Please design the turning piece that moves both tail blades' pitch together. It rides on a bronze sleeve, 10 mm outside, that slides along the tail shaft and turns with it at 6,190 rpm.

Use the plane through its two link pivots as datum, with the shaft as axis. A ball bearing on the same sleeve pushes and pulls the piece. The near face of its inner ring lies 13.4 mm from the datum on the boom's side; only diameters from 10 to 12.9 mm belong to that ring. Toward the blades, the rotor hub ends 14 mm from the datum.

Two links go to the blades, on opposite sides. Each has an eye 6 mm thick on a bush with an M3 screw, 20 mm from the shaft. The eyes' middle planes lie 11.9 mm to either side of the shaft, and each needs 0.1 mm of play.

Each link carries 32 N. We build 120 a year, and all of them fly in spray mist.

At 6,190 rpm the piece must be light and balanced, so it is a two-armed bar milled from 7075-T6, the same when turned by half a turn. It is black anodised, since spray mist would eat bare 7075 beside the bronze sleeve.

The arms are 7 mm thick and reach 24.5 mm from the shaft. Their outer faces lie 8.8 mm from it: 11.9 less half an eye and the play. An M3 thread runs right through each arm at 20 mm. Two opposite corners are cut away, where no link sits, which leaves arms 10.6 mm wide. Bending under 32 N is only about 5 MPa, so the threads set the section.

A 12.6 mm boss rises to 13.4 mm and meets the bearing's inner ring alone. The bore is reamed to 10.03 mm, a gap for retaining compound. It is 16.9 mm long, so both links' 64 N load the bond with 0.12 MPa.

CAD program (CadQuery, mm):

```python
"""Tail spider. Bonded on the pitch sleeve, it turns with the tail shaft."""

import math
import cadquery as cq

SIDES = (-1, 1)  # the two arms
BOND_GAP = 0.03
BEARINGS = {"6800": (10, 12.9, 19, 5)}  # bore, inner ring, outside, width
LEVER = 6
FLOAT = 0.1
BALL_HALF = 5
ROD_END_LONG = 15
EYE_LONG = 16
JAM_NUT = 1.5
TAIL_GRIP_FLAT = 7
TAIL_PITCH = 7.5
TAIL_BALL_U = 20
TAIL_BALL_V = TAIL_GRIP_FLAT + BALL_HALF
SLIDER_RISE = 51
SLIDER_THICK = 7
SPIDER_RISE = round(EYE_LONG + JAM_NUT + ROD_END_LONG + TAIL_BALL_V * math.sin(math.radians(TAIL_PITCH)), 2)  # a tail link is screwed up solid

SPIDER_FACE = round(TAIL_BALL_V * math.cos(math.radians(TAIL_PITCH)) - LEVER / 2 - FLOAT, 1)
SLEEVE_COLLAR = SLIDER_RISE - SLIDER_THICK / 2 + BEARINGS["6800"][3] - SPIDER_RISE  # from the spider's middle

bore, ring, _, wide = BEARINGS["6800"]
reach, shoulder = TAIL_BALL_U + 4.5, SLEEVE_COLLAR - wide

spider = cq.Workplane("XY").box(2 * reach, 2 * SPIDER_FACE, 7).edges("|Z").fillet(1.5)
corners = (
    cq.Workplane("XY")
    .pushPoints([(s * reach, s * SPIDER_FACE) for s in SIDES])
    .box(32, 14, 7, combine=False)
    .edges("|Z")
    .fillet(4.5)
) if False else None
for s in SIDES:
    corner = cq.Workplane("XY").box(32, 14, 7).edges("|Z").fillet(4.5)
    spider = spider.cut(corner.translate((s * reach, s * SPIDER_FACE, 0)))

spider = spider.union(cq.Workplane("XY").circle((ring - 0.3) / 2).extrude(shoulder))
spider = spider.faces(">Z").workplane(origin=(0, 0, shoulder)).hole(bore + BOND_GAP)

for s in SIDES:
    tap = (
        cq.Workplane("XZ", origin=(s * TAIL_BALL_U, -s * SPIDER_FACE, 0))
        .circle(3 / 2)
        .extrude(-s * (SPIDER_FACE * 2 - 7))
    )
    spider = spider.cut(tap)

result = spider
```
